Snips for sheet metal have two handles hinged at their noses. The lower one is wanted here. Measure from the hinge axis, x back along the handle and y outward.

1. Its nose turns between the upper handle's cheeks, 13 mm apart inside and 16 mm outside, on a 6.28 mm shank.
2. A spring coil 9.2 mm wide sits round that shank, inside the nose.
3. A blade's eye, 12.6 mm wide, turns on a 6.28 mm pin at (33.7, 9.5). The pin's 5.1 mm end is riveted on one side.
4. Outside that eye the blade's shoulder comes back to x = 28.
5. At full opening a spur, 6.5 to 8 mm from the middle plane, must find a stop between (4.5, 11.5) and (6, 14).
6. When shut, the upper handle's edge arrives at y = 0.7 from x = 38 to 44.
7. A pushed-on grip must stay on. From x = 138 back, the grip holds a hanging loop.
8. The hand presses with 350 N at x = 120.

Make 200,000 a year.

Two widths decide this handle: the nose must pass between cheeks 13 mm apart, while the blade's eye needs almost 13 mm inside. I fold a channel 16 mm wide from 1.5 mm C45 sheet and step its nose in to 12.7 mm. That leaves 0.3 mm in the upper handle, and 9.7 mm inside for the 9.2 mm coil.

The step slopes at 30 degrees, with a 2.5 mm inside bend radius. Its front edge stands in the spur's plane and serves as the opening stop, so no extra piece is needed. The cheeks' edges are flat from x = 38 to 44 for the closing stop.

The back starts at x = 29 to clear the blade's shoulder. The channel ends at x = 135, ahead of the hanging loop, and 0.7 mm barbs on the cheeks' edges retain the grip.

A progressive die trims, steps and folds it. The holes are drilled in line, and the handle is tempered and painted.

CAD program (FreeCAD, mm):

```python
"""Lower handle."""

import math
import FreeCAD as App
import Part
from FreeCAD import Vector

PIN_X, PIN_Y = 32.5, 13
SHUT = -14
PIN_HOLE = 6.4
END_PLAY = 0.3
RIVET_HOLE = 5.1
SPLAY, SHEET, BEND_R, WIDTH = 6, 1.5, 2.5, 16
NOSE_W = WIDTH - 2 * SHEET - END_PLAY
BACK_X, BACK_Y = 29, 18.5  # each back begins clear of its tang's forged shoulder, even when fully open
CHEEK_Y = BACK_Y - SHEET - BEND_R
CURL_X, CURL = 15, 60  # a cheek's outer edge enters the bend here, and runs so many degrees round it
STEP_WAY, STEP_AT, STEP_ANGLE = 52, 9, 30
LOWER_NOSE = [(6.3, 14, 1), (2, 8.5, 1), (-8, 7, 7), (-8, -8, 7.5), (4, -8, 8), (14, 0.2, 2), (21, 1, 10)]
SHUT_STOP = (38, 44)
TAIL = [(65, 5.7, 40), (103, 11.5, 20), (110, 11.7, 0.2)]
LOWER_END = 135
END_Y = 12.6
BARB = 0.7
BARB_L = 6


def turned(x, y, angle):
    """A point turned about the origin."""
    c, s = math.cos(math.radians(angle)), math.sin(math.radians(angle))
    return x * c - y * s, x * s + y * c


HANDLE_PIN = turned(PIN_X, PIN_Y, -SPLAY)
STOP_LAND = [(*turned(x, 0, -SPLAY - SHUT / 2), 10) for x in SHUT_STOP]


def upright(way, at=0):
    """The upright plane whose x points that way and starts so far out."""
    return App.Placement(Vector(*turned(at, 0, way), 0), App.Rotation(way, 0, 90))


def outline(corners):
    """A closed outline through corners (x, y, radius), the first of them sharp."""
    first = last = Vector(*corners[0][:2], 0)
    edges = []
    for before, (x, y, r), after in zip(corners, corners[1:], corners[2:] + corners[:1]):
        corner = Vector(x, y, 0)
        if r == 0:
            edges.append(Part.LineSegment(last, corner).toShape())
            last = corner
            continue
        back = (Vector(*before[:2], 0) - corner).normalize()
        ahead = (Vector(*after[:2], 0) - corner).normalize()
        half = back.getAngle(ahead) / 2
        start = corner + back * (r / math.tan(half))
        middle = corner + (back + ahead).normalize() * (r / math.sin(half) - r)
        end = corner + ahead * (r / math.tan(half))
        edges.append(Part.LineSegment(last, start).toShape())
        edges.append(Part.Arc(start, middle, end).toShape())
        last = end
    edges.append(Part.LineSegment(last, first).toShape())
    return Part.Face(Part.Wire(edges))


def cheek(nose, end):
    x, y, r = TAIL[-1]
    barb = [(x, y - BARB, r), (x + BARB_L, y + (END_Y - y) * BARB_L / (end - x), SHEET)]
    return [(CURL_X, CHEEK_Y, 0), *nose, *STOP_LAND, *TAIL, *barb, (end, END_Y, SHEET), (end, CHEEK_Y, 0)]


def half_back(end):
    """Half of a channel's back, with its bend."""
    bend_z = WIDTH / 2 - SHEET - BEND_R
    centre = Vector(CURL_X, CHEEK_Y, bend_z)
    bend = Part.makePlane(end - CURL_X, SHEET, centre + Vector(0, BEND_R, 0)).revolve(
        centre, Vector(1, 0, 0), 90
    )
    corners = [(0, -WIDTH / 2), (WIDTH / 2, -WIDTH / 2), (WIDTH / 2, WIDTH / 2), (0, WIDTH / 2)]
    steps = 12
    sections = []
    for i in range(steps + 1):
        x = (BACK_X - CURL_X) * i / steps
        points = [centre + Vector(x, *turned(y, z, -CURL * i / steps)) for y, z in corners]
        sections.append(Part.makePolygon(points + points[:1]))
    curl = Part.makeLoft(sections, True, False)
    flat = Part.makeBox(end - BACK_X, SHEET, bend_z, Vector(BACK_X, BACK_Y - SHEET, 0))
    return bend.cut(curl).fuse(flat)


low, high, outer_r = NOSE_W / 2, WIDTH / 2, BEND_R + SHEET
short, long = (r * math.tan(math.radians(STEP_ANGLE / 2)) for r in (BEND_R, outer_r))
run = (high - low) / math.tan(math.radians(STEP_ANGLE))

sheet = outline(
    [(-LOWER_END, low, 0), (short, low, BEND_R), (short + run, high, outer_r), (LOWER_END, high, 0),
     (LOWER_END, high - SHEET, 0), (long + run, high - SHEET, BEND_R),
     (long, low - SHEET, outer_r), (-LOWER_END, low - SHEET, 0)]
).extrude(Vector(0, 0, 2 * LOWER_END))
sheet.translate(Vector(0, 0, -LOWER_END))
sheet.Placement = upright(STEP_WAY, STEP_AT).multiply(sheet.Placement)

half = sheet.common(outline(cheek(LOWER_NOSE, LOWER_END)).extrude(Vector(0, 0, WIDTH)))
half = half.fuse(half_back(LOWER_END)).removeSplitter()

# The rivet's hole is wider in the lower cheek
rivet = Vector(*HANDLE_PIN, 0)
result = (
    half.fuse(half.mirror(Vector(0, 0, 0), Vector(0, 0, 1)))
    .cut(Part.makeCylinder(PIN_HOLE / 2, 2 * WIDTH, Vector(0, 0, -WIDTH)))
    .cut(Part.makeCylinder(RIVET_HOLE / 2, WIDTH, rivet))
    .cut(Part.makeCylinder(PIN_HOLE / 2, WIDTH, rivet - Vector(0, 0, WIDTH)))
    .removeSplitter()
)
Part.show(result)
```
